- Holds the two ball bearings of an upright crank in an orbital shaker.
- Datum: crank axis, on the drive base's top face.
- Bearings: 608 (8 × 22 × 7 mm), outer rings held firmly. A spacer 12 mm in diameter and 7 mm long separates their inner rings.
- The crank's neck rests on the upper inner ring, 21 mm above the base.
- Below: a 4 mm base, with an 18 mm opening on the axis, on a 1 mm panel. Three M4 × 16 screws come up through both on a 30 mm circle.
- Above: a pulley turns 23.5 mm over the base.
- Load: 66 N sideways, 40 mm above the base, turning at up to 300 rpm.
- Room temperature 4 to 45 °C, inside an enclosure.
- Needed: 4,500 a year, three per shaker.

With bearing centres 14 mm apart and the load 22.5 mm above the upper one, that bearing sees 66 × (22.5 + 14) / 14 = 172 N from the sideways load. Both seats must share one axis, so the well is a single turned piece of 6061-T6, 38 mm in diameter and 21 mm long.

Each end has a 21.99 mm seat, 7 mm deep, for a light press fit, with a tapered lead-in. Between them is a 7 mm shoulder, as long as the spacer, so pressing in the crank puts no axial load on the balls. Its 18 mm bore bears on the outer rings only and clears the spacer by 3 mm.

Three blind M4 holes are threaded 13 mm deep; the screws enter 11 mm. The 38 mm diameter leaves about 2 mm of metal on both sides of each thread.

CAD program (CadQuery, mm):

```python
"""Bearing well. A 608 bearing is pressed into each end, against the shoulder between them."""

import cadquery as cq

RACE = 22
BEARING_W = 7
SEAT_D = RACE - 0.01
CUP_D = 38
CUP_EYE = 18
LEAD_IN = 0.3
LEAD_L = 0.8
WELL_PCD = 30
WELL_THREAD = 13
WELL_DRILL = 16
SPACER_H = 7
STACK = 2 * BEARING_W + SPACER_H


def bearing_seat(d, depth):
    """The room for a bearing, with a lead-in at its mouth on z = 0."""
    return turned((0, 0), (d / 2 + LEAD_IN, 0), (d / 2, LEAD_L), (d / 2, depth), (0, depth))


def cup(length, d, depth):
    return (
        cq.Workplane("XY")
        .circle(CUP_D / 2)
        .extrude(length)
        .edges("%CIRCLE")
        .chamfer(0.3)
        .faces(">Z")
        .workplane()
        .hole(CUP_EYE)
        .cut(bearing_seat(d, depth))
    )


def turned(*points):
    """The body of a half section (r, z) about z."""
    return cq.Workplane("XZ").polyline(points).close().revolve(360, (0, 0, 0), (0, 1, 0))


top_seat = bearing_seat(SEAT_D, BEARING_W).rotate((0, 0, 0), (1, 0, 0), 180).translate((0, 0, STACK))

well_screws = cq.Workplane("XY").polarArray(WELL_PCD / 2, 90, 360, 3)

well = (
    cup(STACK, SEAT_D, BEARING_W)
    .cut(top_seat)
    .cut(well_screws.circle(4 / 2).extrude(WELL_THREAD))  # M4
    .cut(well_screws.circle(3.3 / 2).extrude(WELL_DRILL))
)

result = well
```
